The front half of a robot's head carries a 7-inch touch display and closes the top of an arch. Coordinates in mm: x from the middle, y rearward from the arch's mid-plane, z from the floor.

The display's frame is 164 x 98 x 5 behind a 1.5 thick cover glass. The face centre is at y = −62, z = 1,191, and leans back 9° for standing users. A metal bracket's front face at y = −36 takes screws from behind at (±93, z 1,215). The rear half's screws arrive at (±184, −26, 1,247) and (±93, −44, 1,170). All are 3.5 x 16 tapping screws.

A white cap surrounds the arch with its inside at x = ±242 at the foot. The uprights' skins end just below z = 1,140, with inner faces at x = ±213. A monitor below reaches z = 1,117. A touch key for a 12 mm hole sits across the joint under the right shoulder. Electronics inside give off about 13 W. We need 2,000 a year.

This is a deep shell with bosses and a visible face, so it is injection moulded with 3 mm walls. PC-ABS stands more heat and harder knocks than ABS, which suits a closed head with warm electronics.

The screen housing grows out of the arch band. Its lower edge is at z = 1,124, about 7 mm above the monitor, and its front is cut on the 9° plane. A pocket 1.5 mm deep takes the glass flush with 0.6 mm of play, and a 166 x 101 opening behind it passes the display's frame.

Six bosses, 7.4 mm at their ends, have 2.8 mm pilot holes 15 mm deep. Two stop on the bracket and four meet the rear half's screws, so no fastener shows in front. The shell parts at the mid-plane, which leaves half of the key's hole in its edge and needs no slide. Inside, the arms' lower ends are eased 3° for the mould's shut-off.

The model, in FreeCAD:

```python
"""Head front."""

import math
import FreeCAD as App
import Part
from FreeCAD import Vector

WALL = 3  # moulded PC-ABS
DRAFT = 1
SHUT_OFF = 3  # lean of the edges at which the halves of a mould shut on each other
HALF_WIDTH = 245  # over the white cap, at its foot
ARCH_DEPTH = 90
INNER_X, INNER_R = 213, 20  # the black face of an upright, and its rounding
BLACK_HALF = ARCH_DEPTH / 2 - 1
HEAD_SEAM, ARCH_TOP, ARCH_CROWN = 1140, 1277, 7
ARCH_LEAN, ARCH_CORNER_R, ARCH_TOP_R = 5, 80, 1150
OPENING_TOP, OPENING_R, NECK_X, NECK_R, NECK_SLOPE = 1214, 60, 127, 20, 50
HOUSING_BOTTOM, HOUSING_TOP, HOUSING_HALF, HOUSING_SLOPE = 1124, 1265, 98, 13
HOUSING_R_LOW, HOUSING_R_HIGH, HOUSING_EDGE_R, HOUSING_BLEND_R = 34, 16, 5, 8
SCREEN_Y, SCREEN_Z, SCREEN_TILT = -62, 1191, 9  # middle of the small screen, from the arch's mid-plane
GLASS_INSET, GLASS_T = 9, 1.5
LCD_W = 164
LCD_H = 98
SHELL_SCREWS = [(x * side, y, z) for side in (-1, 1) for x, y, z in ((184, -26, 1247), (93, -44, 1170))]  # where the shells' bosses meet
FACE_SCREW_X, FACE_SCREW_Z = 93, 1215
PAD_Z = ARCH_TOP + ARCH_CROWN + 1  # just above the white cap's crown
MOUTH_X, MOUTH_Y, MOUTH_H = INNER_X + WALL, BLACK_HALF - INNER_R, 20  # inside the lower end of each shell's arm
POWER_KEY_HOLE = 12
POWER_KEY_ANGLE = 10
BOSS_D = 7.4
PILOT_D = 2.8
CORE_W = 60
CROSSBAR_T = 3
CROSSBAR_R = 3
SIDES = (-1, 1)
FAR = 700  # reach of a cut that goes right through
FORWARD = Vector(0, -1, 0)


def tan(degrees):
    return math.tan(math.radians(degrees))


def sin(degrees):
    return math.sin(math.radians(degrees))


def cos(degrees):
    return math.cos(math.radians(degrees))


def across(y):
    """Drawn in x and z, facing forward."""
    return App.Placement(Vector(0, y, 0), App.Rotation(Vector(1, 0, 0), 90))


def joined(runs):
    """Edges of a closed outline: single points and three-point arcs, with straight lines between them."""
    edges = []
    for run, following in zip(runs, runs[1:] + runs[:1]):
        if len(run) == 3:
            edges.append(Part.Arc(*run).toShape())
        edges.append(Part.LineSegment(run[-1], following[0]).toShape())
    return edges


def outline(corners, draw_in=0):
    """A closed outline, clockwise through (u, v) or (u, v, corner radius), drawn in all round."""
    points = [Vector(c[0], c[1], 0) for c in corners]
    runs = []
    for i, corner in enumerate(corners):
        before = (points[i] - points[i - 1]).normalize()
        after = (points[(i + 1) % len(points)] - points[i]).normalize()
        spread = 1 + before.dot(after)
        point = points[i] + (before + after).cross(Vector(0, 0, 1)) * (draw_in / spread)
        if len(corner) > 2:
            turn = before.cross(after).z
            radius = corner[2] + math.copysign(draw_in, turn)
            length = radius * abs(turn) / spread
            middle = point + (after - before).normalize() * (math.hypot(radius, length) - radius)
            runs.append([point - before * length, middle, point + after * length])
        else:
            runs.append([point])
    return Part.Wire(joined(runs))


def both_sides(*corners):
    """The corners of a right half, and their mirror images."""
    return [*corners, *[(-c[0], *c[1:]) for c in reversed(corners)]]


def crowned(foot, corner, top, high_r, low_r, draw_in, spline):
    """A closed outline with leaning sides and an arched top, drawn in all round."""
    centre = Vector(0, top - ARCH_TOP_R, 0)
    up = (corner - foot).normalize()
    out = up.cross(Vector(0, 0, 1))

    # upper corner, between the side and the arched top
    start = foot - out * high_r - centre
    along = start.dot(up)
    rise = math.sqrt(along**2 - start.dot(start) + (ARCH_TOP_R - high_r) ** 2) - along
    high = centre + start + up * rise
    ray = (high - centre).normalize()
    radius = high_r - draw_in
    high_run = [high + out * radius, high + (out + ray).normalize() * radius, high + ray * radius]

    # lower corner, between the foot and the side
    reach = low_r or draw_in
    low = foot - out * reach + up * (reach * (1 + out.y) / up.y)
    low_run = [low]
    if low_r:
        radius = low_r - draw_in
        down = Vector(0, -1, 0)
        low_run = [low + down * radius, low + (out + down).normalize() * radius, low + out * radius]

    left = [[Vector(-p.x, p.y, 0) for p in reversed(run)] for run in (high_run, low_run)]
    edges = joined([*left, low_run, high_run])
    crown = [high_run[-1], Vector(0, top - draw_in, 0), left[0][0]]
    if spline:
        curve = Part.BSplineCurve()
        curve.interpolate(Points=crown, InitialTangent=Vector(-ray.y, ray.x, 0), FinalTangent=Vector(-ray.y, -ray.x, 0))
    else:
        curve = Part.Arc(*crown)
    edges[-1] = curve.toShape()
    return Part.Wire(edges)


def arch_outline(inset, draw_in=0):
    half, top, low = HALF_WIDTH - inset, ARCH_TOP - inset, HEAD_SEAM - 10
    corner_x = half - (top - HEAD_SEAM) * tan(ARCH_LEAN)
    corner = Vector(corner_x, top - ARCH_TOP_R + math.sqrt(ARCH_TOP_R**2 - corner_x**2), 0)
    foot_x = half + (HEAD_SEAM - low) * (half - corner_x) / (corner.y - HEAD_SEAM)
    return crowned(Vector(foot_x, low, 0), corner, top, ARCH_CORNER_R - inset, 0, draw_in, False)


def housing_outline(inset=0, draw_in=0):
    low, top = HOUSING_BOTTOM + inset, HOUSING_TOP - inset
    half = HOUSING_HALF - inset / cos(HOUSING_SLOPE) + inset * tan(HOUSING_SLOPE)
    corner_x = half + (top - low) * tan(HOUSING_SLOPE)
    corner = Vector(corner_x, top - ARCH_TOP_R + math.sqrt(ARCH_TOP_R**2 - corner_x**2), 0)
    return crowned(Vector(half, low, 0), corner, top, HOUSING_R_HIGH - inset, HOUSING_R_LOW - inset, draw_in, True)


def drafted(drawn, y, length, draft):
    """A body from y forward, its outline drawn in by the draft."""
    end = drawn(length * tan(draft)).translated(Vector(0, 0, length))
    solid = Part.makeLoft([drawn(0), end], True, True)
    solid.Placement = across(y)
    return solid


def screen_plane(depth=0):
    normal = Vector(0, -cos(SCREEN_TILT), sin(SCREEN_TILT))
    return App.Placement(Vector(0, SCREEN_Y, SCREEN_Z) - normal * depth, App.Rotation(Vector(1, 0, 0), 90 - SCREEN_TILT))


def shell_body(inset=0):
    """The black half of the head ahead of the mid-plane: the band under the cap and the screen housing."""
    low, start = HEAD_SEAM - 30, 1 if inset else 0
    outer_x, neck_x = INNER_X + inset, NECK_X - inset * tan(NECK_SLOPE / 2)
    top = OPENING_TOP + inset
    arms = both_sides(
        (FAR / 2, PAD_Z + 30),
        (FAR / 2, low),
        (outer_x + (HEAD_SEAM - low) * tan(ARCH_LEAN), low),
        (outer_x - (top - HEAD_SEAM) * tan(ARCH_LEAN), top, OPENING_R + inset),
        (neck_x, top, NECK_R + inset),
        (neck_x - (top - low) / tan(NECK_SLOPE), low),
    )
    band = drafted(lambda d: outline(arms, d), start, BLACK_HALF - inset + start, DRAFT)
    face = min(band.Faces, key=lambda f: f.CenterOfMass.y)
    band = band.makeFillet(INNER_R - inset, [e for e in face.Edges if low + 5 < e.CenterOfMass.z < PAD_Z and abs(e.CenterOfMass.x) < HALF_WIDTH])
    above = Part.makeBox(2 * FAR, 2 * FAR, FAR, Vector(-FAR, -FAR, 0))
    above.Placement = App.Placement(Vector(0, 0, HEAD_SEAM - inset / 2), App.Rotation(Vector(1, 0, 0), -0.6))
    band = band.common(above)
    if not inset:
        band = band.common(drafted(lambda d: arch_outline(WALL + 0.2, d), 0, ARCH_DEPTH, 0.6))

    housing = drafted(lambda d: housing_outline(inset, d), start, ARCH_DEPTH, DRAFT)
    body = band.fuse(housing).removeSplitter()
    spot = Part.Vertex(0, inset - BLACK_HALF, HOUSING_TOP - inset - 1)
    edge = min(body.Edges, key=lambda e: e.distToShape(spot)[0])
    body = body.makeFillet(HOUSING_BLEND_R + inset, [edge])  # the housing flows into the band
    behind = Part.makeBox(2 * FAR, 2 * FAR, FAR, Vector(-FAR, -FAR, -FAR))
    behind.Placement = screen_plane(inset and inset + 1)
    body = body.common(behind).removeSplitter()
    front = min([f for f in body.Faces if isinstance(f.Surface, Part.Plane)], key=lambda f: f.CenterOfMass.y)
    return body.makeFillet(HOUSING_EDGE_R - inset, front.Edges)


SHOULDER_X = INNER_X - (OPENING_TOP - HEAD_SEAM) * tan(ARCH_LEAN) - OPENING_R * tan(45 - ARCH_LEAN / 2)  # where the opening's curve begins
POWER_KEY = Vector(SHOULDER_X + OPENING_R * sin(POWER_KEY_ANGLE), 0, OPENING_TOP - OPENING_R * (1 - cos(POWER_KEY_ANGLE)))
POWER_KEY_AXIS = Vector(-sin(POWER_KEY_ANGLE), 0, -cos(POWER_KEY_ANGLE))


def face_pockets():
    glass = Part.Face(housing_outline(GLASS_INSET - 0.6).translated(Vector(0, -SCREEN_Z, 0)))
    glass = glass.transformed(screen_plane(GLASS_T).toMatrix())
    return glass.extrude(FORWARD * (2 * WALL))


def arm_mouths():
    """Inside, the wall at the lower end of each arm is eased toward the mid-plane."""
    x, past, z = MOUTH_X + MOUTH_Y * tan(DRAFT), MOUTH_Y + 1, HEAD_SEAM - 1
    mouths = []
    for s in SIDES:
        a, b, c = Vector(s * (x - past * tan(SHUT_OFF)), 1, z), Vector(s * x, -MOUTH_Y, z), Vector(s * (x + WALL), 1, z)
        mouths.append(Part.Face(Part.makePolygon([a, b, c, a])).extrude(Vector(0, 0, MOUTH_H)))
    return mouths


bosses = [Vector(*p) for p in [*SHELL_SCREWS, *[(s * FACE_SCREW_X, -CORE_W / 2 - CROSSBAR_R - CROSSBAR_T, FACE_SCREW_Z) for s in SIDES]]]
room = shell_body(WALL)
for boss in bosses:
    room = room.cut(Part.makeCone(BOSS_D / 2, BOSS_D / 2 + 30 * tan(0.5), 30, boss, FORWARD))

shell = shell_body().cut(room)
for mouth in arm_mouths():
    shell = shell.cut(mouth)
for boss in bosses:
    shell = shell.cut(Part.makeCone(PILOT_D / 2, PILOT_D / 2 - 15 * tan(0.5), 15, boss, FORWARD))
shell = shell.cut(face_pockets())
shell = shell.cut(Part.makeCylinder(POWER_KEY_HOLE / 2, 3 * WALL, POWER_KEY - POWER_KEY_AXIS * (1.5 * WALL), POWER_KEY_AXIS))

u, v = (LCD_W + 2) / 2, (LCD_H + 3) / 2
window = Part.Face(outline([(u, v, 2), (u, -v, 2), (-u, -v, 2), (-u, v, 2)]))
window = window.transformed(screen_plane(WALL + 2).toMatrix())
shell = shell.cut(window.extrude(FORWARD * (3 * WALL)))

result = shell.removeSplitter()
Part.show(result)
```
